Two M8 button-head bolts, 19 mm apart one above the other, fasten a carbon-fibre foot spring to a prosthetic ankle, and their 14 mm heads must not crush the laminate. The spring is 42 mm wide, with 8.5 mm holes; its rear face is flat from 13.7 mm below the lower bolt to its top edge, 11.5 mm above the upper one, where the corners are rounded by 8 mm. At worst a step loads a bolt with 9.4 kN, and sweat gets into the foot; 1,500 a year.

Bare, a bolt head would press on about 97 mm² of laminate, which at 9.4 kN is 97 MPa. A plate shared by both bolts has some 340 mm² for each, but 3 mm of steel carries the load only about 3 mm out round the head: over a 20 mm circle less the hole, 257 mm², that is 37 MPa.

It is 3 mm of 420 stainless, hardened and tempered to 34 HRC so that it stays flat under the heads. Carbon fibre makes aluminium or plain steel corrode where sweat joins them, so a stainless grade is needed. A flat outline with two holes is a plain laser job, followed by hardening, tempering, tumbling and passivating.

The plate is 22 mm wide with round ends, 41 mm long in all. That reaches 11 mm beyond each bolt: half a millimetre short of the spring's top edge, and still on the flat below, before the spring starts to curve. The round ends leave no corner to dig into the laminate. The holes are 8.5 mm, as in the spring, so the bolts pass both without forcing.

CAD program (CadQuery, mm):

```python
"""Backing plate."""

import cadquery as cq

KEEL_BOLTS_Z = (148, 129)
KEEL_BOLT_HOLE = 8.5
SHANK_W = 22
BACKING_T = 3

pitch = KEEL_BOLTS_Z[0] - KEEL_BOLTS_Z[1]

result = (
    cq.Workplane("XY")
    .slot2D(pitch + SHANK_W, SHANK_W, 90)
    .extrude(BACKING_T)
    .pushPoints([(0, -pitch / 2), (0, pitch / 2)])
    .circle(KEEL_BOLT_HOLE / 2)
    .cutThruAll()
)
```
